- Closes the bore through which a geared shaft is fitted into a welding robot's wrist. It keeps grease in and spatter out.
- Datum: the bore's axis at the milled top face of the wrist's column.
- Column: 46 mm outside, bore 30 mm, two M3 threads 8 mm deep, 19 mm either side of the axis.
- On the side away from the torch cable, the wrist's disc rises about 21 mm above the face. It is milled away to 23.5 mm from the axis.
- Inside, the nearest gear turns about 21 mm below the face.
- A 22 mm torch cable moves past at the side, its centre about 52 mm from the axis.
- No load but its own weight and the swing of the wrist.
- Removed only when the gears are set; 300 a year.

Everything about this closure is round, so it is turned from 6061 bar. That is light at the end of the arm and needs no pattern.

A spigot of 29.96 mm drops 4 mm into the 30 mm bore. It centres the cap, so the two screws only have to hold it down, and it ends 17 mm short of the gear. Sealant under the flange closes the joint. With no pressure inside and rare removal, an O-ring groove would be extra work.

The flange matches the column at 46 mm, which leaves about 0.5 mm to the wrist's disc, and is 8 mm thick. Two 3.4 mm holes sit on the 38 mm circle, in the middle of the column's 8 mm wall.

The upper edge has a 0.8 mm chamfer, because the torch cable may swing against it. The cap is painted with the wrist.

CAD program (FreeCAD, mm):

```python
"""Wrist cap."""

import math
import FreeCAD as App
import Part
from FreeCAD import Vector

LEAD_IN = 0.5
PILOT_PLAY = 0.04
CLEARANCE = {3: 3.4, 4: 4.5, 5: 5.5, 6: 6.6, 8: 9, 10: 11, 16: 18}


def polar(r, angle):
    return r * math.cos(math.radians(angle)), r * math.sin(math.radians(angle))


def bolt_ring(d, count, first=0):
    return [polar(d / 2, first + 360 * k / count) for k in range(count)]


def half_section(*steps):
    """A turned profile, anticlockwise, from corners (d, z) or (d, z, chamfer)."""
    points = []
    for k, (d, z, *chamfer_size) in enumerate(steps):
        here = Vector(d / 2, 0, z)
        near = [Vector(s[0] / 2, 0, s[1]) for s in (steps[k - 1], steps[(k + 1) % len(steps)])]
        points += [here + (n - here).normalize() * chamfer_size[0] for n in near] if chamfer_size else [here]
    return points


def lathed(profile):
    face = Part.Face(Part.makePolygon(profile + profile[:1]))
    return face.revolve(Vector(0, 0, 0), Vector(0, 0, 1), 360)


COLUMN_D = 46
SIDE_BORE_D = 30
CAP_SCREWS = bolt_ring(38, 2, 90)

C = LEAD_IN
CAP_T = 8
WRIST_CAP = half_section((0, -4), (SIDE_BORE_D - PILOT_PLAY, -4, C), (SIDE_BORE_D - PILOT_PLAY, 0), (COLUMN_D, 0), (COLUMN_D, CAP_T, 0.8), (0, CAP_T))


def make_wrist_cap():
    cap = lathed(WRIST_CAP)
    screws = [Part.makeCylinder(CLEARANCE[3] / 2, CAP_T + 2, Vector(x, y, -1)) for x, y in CAP_SCREWS]
    return cap.cut(screws)


result = make_wrist_cap()
Part.show(result)
```
